A robot shaped like a ptarmigan needs the red ridge that this bird has over each eye. People should recognise it from a footpath.

Origin: the head's centre, with z out through the eye and x toward the ridge's middle; sizes in mm.

- The head is a ball of radius 27, painted nylon.
- The eye sits in a round recess 21.6 across, centred on z, which must stay free.
- Two blind holes, 2.6 across before paint and 4 deep, run parallel to z at (12.9, ±6.6). Their mouths are at z 22.8.
- The same part must serve the left and right eye.
- It is glued, carries no load but knocks and washing, and lives in sun and rain.
- 40 a year.

This is a small, doubly curved ornament that must look smooth when painted, so I print it in resin. Forty a year would not carry a mould.

The ridge is a round bar of 4.6 mm radius, swept through 74 degrees about the eye's axis and sunk into the head, so that only a low crest shows: about 7.6 mm wide and 1.8 mm high. Its ends are rounded like the bar, which leaves no corner to catch. The underside is hollowed to 27.05 mm radius, so it lies close on the ball. Its inner edge stays about 0.4 mm clear of the eye's recess.

Two 2 mm pegs, parallel to the eye's axis, reach 3 mm into the holes. They stop the ridge from turning while the glue sets, and leave room for paint and glue. The shape is symmetrical about its middle, so one part fits both sides.

CAD program (FreeCAD, mm):

```python
"""Comb. The ridge over the eye. Its origin is the head's centre."""

import math
import FreeCAD as App
import Part
from FreeCAD import Vector

SIDES = (-1, 1)  # the ridge's two ends, along y
HEAD_R = 27
COMB_R = 14.5
COMB_ROUND = 4.6
COMB_H = 1.8
COMB_ARC = 74
PEG_L = 3
COMB_PEG_D = 2
COMB_PEG_ARC = 54
COMB_SEAT = math.sqrt(HEAD_R ** 2 - COMB_R ** 2)
COMB_PEGS = [(COMB_R * math.cos(math.radians(COMB_PEG_ARC / 2)), s * COMB_R * math.sin(math.radians(COMB_PEG_ARC / 2))) for s in SIDES]

X = Vector(1, 0, 0)
Z = Vector(0, 0, 1)

sunk = (HEAD_R + COMB_H - COMB_ROUND) / HEAD_R
comb = Part.makeTorus(COMB_R * sunk, COMB_ROUND, Vector(0, 0, COMB_SEAT * sunk), Z, 0, 360, COMB_ARC)
comb.rotate(Vector(0, 0, 0), Z, -COMB_ARC / 2)

ends = []
for s in SIDES:
    end = Part.makeSphere(COMB_ROUND, Vector(0, 0, 0), Z, 0, 90, 360)
    turn = App.Rotation(Z, s * COMB_ARC / 2)
    centre = turn.multVec(Vector(COMB_R * sunk, 0, COMB_SEAT * sunk))
    end.Placement = App.Placement(centre, turn * App.Rotation(X, -s * 90))
    ends.append(end)
comb = comb.multiFuse(ends)

# the head's poles and seam stay clear of the comb
head = Part.makeSphere(HEAD_R + 0.05)
head.Placement = App.Placement(Vector(0, 0, 0), App.Rotation(X, 90) * App.Rotation(Z, 180))
comb = comb.cut(head)

pegs = [Part.makeCylinder(COMB_PEG_D / 2, PEG_L + 0.8, Vector(x, y, COMB_SEAT - PEG_L)) for x, y in COMB_PEGS]
comb = comb.multiFuse(pegs).removeSplitter()

result = comb
Part.show(result)
```
